Inside a charger's box, a power module sits in an air duct between the side walls. This part is the duct's floor and the module's shelf. x and z count from the module's middle, y back from the door's face, in mm.

- The module is 459 wide, weighs about 18 kg, fills y 113 to 198 and rests at z -180. It slides in from the front.
- Module ears and a 464 wide partition screw onto a face at y 114, with M4 at z -191 and x ±130, ±172 and ±215. Only the front is within reach.
- Terminals hang through the floor: 208 wide, 228 with their screw heads, y 114 to 142.
- Side walls: x ±268.5; back: y 198.5; all weldable steel.
- Beyond x ±234 a cover's gasket closes on the floor's front edge, at y 102.
- Along each side wall a rubber gutter, 38 wide, is bedded in sealant on the floor, from y 102 to the back.
- Free room below: to z -202, but beyond x 240 only to z -182, over a stop switch in the right wall.
- 2,000 a year, in damp outside air.

The shelf has to carry 18 kg, close the duct and offer a screwing face, so I fold one channel from 1.5 mm galvanised sheet, laser-cut, and weld it in. The web lies at z -180 and both flanges turn down 19 mm. They stiffen the web; the rear one lies on the back for welding, and the front one is the face at y 114.

Six 5.4 mm holes in the front flange take press-in M4 nuts, since nobody can hold a nut behind it.

The web alone runs on to both walls. Its ends widen forward to y 102 for the gasket. A 2 mm gap parts them from the flanges, so the folds end freely. The gutters reach in to x ±230.5 and cover these gaps, which would otherwise let air and water through the floor.

A notch 236 wide and 32 deep lets the terminals and their screw heads through with 4 mm to spare at each side and behind. It cuts the front flange in two, but leaves 114 mm of it on each side, with three screws in each piece.

The part in FreeCAD (millimetres):

```python
"""Lower module rail."""

import FreeCAD as App
import Part
from FreeCAD import Vector

THIN = 1
SHEET = 1.5
BOX_W = 540
BOX_D = 200
WALL_X = BOX_W / 2 - SHEET
BACK_Y = BOX_D - SHEET
BAY_Y = 114
BAY_SCREW = 191
PARTITION_W = 464
PARTITION_D = 12
PANEL_Y = BAY_Y - PARTITION_D
PARTITION_SCREW_XS = (-215, -130, 130, 215)
EAR_XS = (-172, 172)
MODULE_W = 360
MODULE_H = 85
TRAY_H = MODULE_H - THIN
BLOCK_Z = 56
BLOCK_ROOM = 236
CLINCH = {3: (4.2, 6.3, 1.5), 4: (5.4, 7.9, 2), 5: (6.4, 8.7, 2), 6: (8.7, 11, 4)}  # hole, body, height

way = -1

face = MODULE_W / 2
web, edge, near, far = way * (face + SHEET / 2), way * (BAY_SCREW + 8), BAY_Y + SHEET / 2, BACK_Y - SHEET / 2


def bent(offset, r):
    """The block under the folded strip, offset from its middle line, with bends of radius r."""
    top = web + offset
    block = Part.makeBox(PARTITION_W, far - near + 2 * offset, top - edge,
                         Vector(-PARTITION_W / 2, near - offset, edge))
    bends = [e for e in block.Edges
             if abs(e.CenterOfMass.z - top) < 1e-4 and abs(e.Length - PARTITION_W) < 1e-4]
    return block.makeFillet(r, bends)


def span(x0, x1, y0, y1):
    """A flat sheet at the height of the web."""
    return Part.makeBox(x1 - x0, y1 - y0, SHEET, Vector(x0, y0, web - SHEET / 2))


rail = bent(SHEET / 2, 2 * SHEET).cut(bent(-SHEET / 2, SHEET))

ear = span(PARTITION_W / 2 + 2, WALL_X, PANEL_Y, BACK_Y)
rail = rail.multiFuse([
    span(-WALL_X, WALL_X, BAY_Y + 4, BACK_Y - 4),
    ear,
    ear.mirror(Vector(0, 0, 0), Vector(1, 0, 0)),
]).removeSplitter()

for x in PARTITION_SCREW_XS + EAR_XS:
    rail = rail.cut(Part.makeCylinder(CLINCH[4][0] / 2, SHEET, Vector(x, BAY_Y, way * BAY_SCREW), Vector(0, 1, 0)))

room_d = 2 * (TRAY_H - BLOCK_Z + 4)
rail = rail.cut(Part.makeBox(BLOCK_ROOM, room_d, 50,
                             Vector(-BLOCK_ROOM / 2, BAY_Y - room_d / 2, web - 25)))  # the module's terminals hang through

result = rail.removeSplitter()
Part.show(result)
```
